Connects two neighbouring cells of a 72 V traction battery in series, from one row to the next.
- Poles: 176 mm apart, level, 30 mm in diameter, each with an M10 thread. The pole screw's insulated head is 28 mm across.
- Current: 180 A for long spells, 360 A for seconds.
- A dropped tool must not short the pack, so only the contacts may be bare.
- Charging gas and oil mist surround it.
- Five per battery, 300 a year.

I start from heat. A copper strip of 26 x 3 mm has 78 mm², so 180 A is 2.3 A/mm². Over 176 mm it has about 0.04 milliohm and gives off 1.3 W, which the open strip sheds easily. The width of 26 stays within the 30 mm poles and under the screws' 28 mm heads, so no bare copper shows once they are tight. The holes are 11 mm, which gives the M10 screws a little room for the cells' tolerances. Ends are rounded, for an overall length of 202 mm. At 300 a year a press tool does not pay, so it is laser cut from sheet and deburred. Tin protects the contacts from the gas, and epoxy powder insulates the rest.

The model, in build123d:

```python
"""Long link."""

from functools import cache
from build123d import *

CELL = (175, 160, 385)
CELL_GAP = 1
LINK_W = 26
LINK_T = 3
CLEAR = {3: 3.4, 4: 4.5, 5: 5.5, 6: 6.6, 8: 9, 10: 11, 12: 13.5, 16: 17.5, 20: 22, 24: 25}
CUT = Mode.SUBTRACT


def holes(d, points):
    with Locations(*points):
        Circle(d / 2, mode=CUT)


def grid(dx, dy, x=0, y=0):
    return [(x + i, y + j) for i in sorted({-dx / 2, dx / 2}) for j in sorted({-dy / 2, dy / 2})]


def link(span):
    with BuildPart() as bar:
        with BuildSketch():
            SlotOverall(span + LINK_W, LINK_W)
            holes(CLEAR[10], grid(span, 0))
        extrude(amount=LINK_T)
    return bar.part


@cache
def make_long_link():
    return link(CELL[0] + CELL_GAP)


result = make_long_link()
```
